A toy robot's left arm swings with its leg. This part takes the push of a rod inside the torso and carries it out to the arm's friction clutch. x is measured outward from the robot's middle, y backward and z upward from the shoulder axis.

- Rod: 2.8 mm thick, at x = 19.9 to 22.7, with a 5.7 mm eye centred at y = 10, z = -3.2. A 2.6 mm screw with an 8 mm washer head keeps it on.
- Bearings: 10.5 mm holes in two plastic walls, at x = 40.3 to 41.9 and 53.4 to 55. The inner wall also stops outward movement.
- Clutch, from x = 58.6 outward: a 2.4 mm hub with a 6.4 mm bore that turns freely, a 1 mm rubber washer with a 7 mm bore, a pressure plate that must turn with this part, and a spring, held by a 2.6 mm screw whose washer head bears at x = 74.

It swings 15° each way. The clutch slips at 0.15 N m, which puts 14 N in the rod. 100,000 a year.

Crank, journal and clutch shaft can be one piece, which leaves no joint to work loose under a reversing load. Acetal runs well in plain plastic holes, and injection moulding gives the steps for nothing.

The journal is about 10 mm across. Inside the torso it steps up to 13 mm, and that ledge stands 0.4 mm from the inner wall and takes the outward thrust. Outside it steps down to a 6 mm stub for the clutch. A flat on the stub, 2.3 mm from the axis, turns the pressure plate and starts beyond the hub, which must stay free. At slip, the stub taken as a plain tube round its screw hole sees 150 N mm / 42 mm³, about 4 MPa.

The crank arm is 2.6 mm thick. Its 5.4 mm boss is 0.6 mm longer than the rod is thick, so the screw's head can't clamp the rod. A stepped core from the inner end keeps the walls near 2 mm and avoids sinks in the journal.

CAD program (CadQuery, mm):

```python
"""Left shoulder crank."""

import math
import cadquery as cq

DRAFT = 1.0
PILOT = 2.1
BOSS = 5.4
ROD_X = 19.9
ROD_T = 2.8
CRANK_PIN, JOURNAL_D, STUB_D, HUB_X, HUB_T, SHAFT_END = (10, -3.2), 10, 6, 58.6, 2.4, 74


def turned(at, profile):
    """The profile (level, radius) revolved about the line along X through at."""
    return cq.Workplane("XY", origin=(0, *at)).polyline(profile).close().revolve(360, (0, 0), (1, 0))


def bore(at, d, mouth, floor):
    """A cored hole, d across at half its depth, with a lead-in at the level mouth."""
    way, lean = math.copysign(1, floor - mouth), abs(floor - mouth) / 2 * math.tan(math.radians(0.55))
    return turned(at, [
        (mouth - way, 0),
        (mouth - way, d / 2 + lean + 0.3),
        (mouth, d / 2 + lean + 0.3),
        (mouth + way * 0.3, d / 2 + lean),
        (floor, d / 2 - lean),
        (floor, 0),
    ])


def left_shoulder_crank():
    arm_x = ROD_X + ROD_T + 0.3
    shaft = turned((0, 0), [
        (arm_x, 0),
        (arm_x, 6.5),
        (39.9, 6.33),
        (39.9, JOURNAL_D / 2 + 0.1),
        (HUB_X, JOURNAL_D / 2 - 0.08),
        (HUB_X, STUB_D / 2 + 0.08),
        (SHAFT_END, STUB_D / 2 - 0.08),
        (SHAFT_END, 0),
    ]).faces(">X").edges().fillet(0.4)

    # crank arm, wider by its draft toward the rod
    arm_t = 2.6
    corners = (
        cq.Workplane("YZ", origin=(arm_x + arm_t, 0, 0))
        .polyline([
            (1, 4),
            (-1.5, -4),
            (CRANK_PIN[0] + 2.4, CRANK_PIN[1] - 4.6),
            (CRANK_PIN[0] + 4.6, CRANK_PIN[1] + 2.4),
        ])
        .close()
    )
    tip = corners.val().fillet2D(3.4, corners.vertices("<Z or >Y").vals())
    root = tip.offset2D(arm_t * math.tan(math.radians(DRAFT)), "intersection")[0].moved(cq.Location((-arm_t, 0, 0)))
    arm = cq.Workplane(obj=cq.Solid.makeLoft([root, tip], True))

    # crank pin boss
    boss_h = arm_x + 1 - (ROD_X - 0.3)
    boss = cq.Workplane(obj=cq.Solid.makeCone(
        BOSS / 2 + boss_h * math.tan(math.radians(0.6)),
        BOSS / 2,
        boss_h,
        cq.Vector(arm_x + 1, *CRANK_PIN),
        cq.Vector(-1, 0, 0),
    ))

    core = turned((0, 0), [
        (arm_x - 1, 0),
        (arm_x - 1, 4.4),
        (38, 4.2),
        (38, 3.1),
        (HUB_X - 2, 2.9),
        (HUB_X - 2, 1.1),
        (64.5, 1),
        (64.5, 0),
    ])

    # drafted flat on the stub
    flat_x = HUB_X + HUB_T + 0.4
    flat_l = SHAFT_END + 1 - flat_x
    grow = flat_l * math.tan(math.radians(0.55))
    flat = (
        cq.Workplane("YZ", origin=(flat_x, 0, (2.3 + 5) / 2))
        .rect(8, 5 - 2.3)
        .workplane(offset=flat_l)
        .rect(8 + 2 * grow, 5 - 2.3 + 2 * grow)
        .loft(ruled=True)
    )

    return (
        shaft.union(arm)
        .union(boss)
        .cut(core)
        .cut(bore((0, 0), PILOT, SHAFT_END, SHAFT_END - 8))
        .cut(bore(CRANK_PIN, PILOT, ROD_X - 0.3, arm_x + 3))
        .cut(flat)
    )


result = left_shoulder_crank()
```
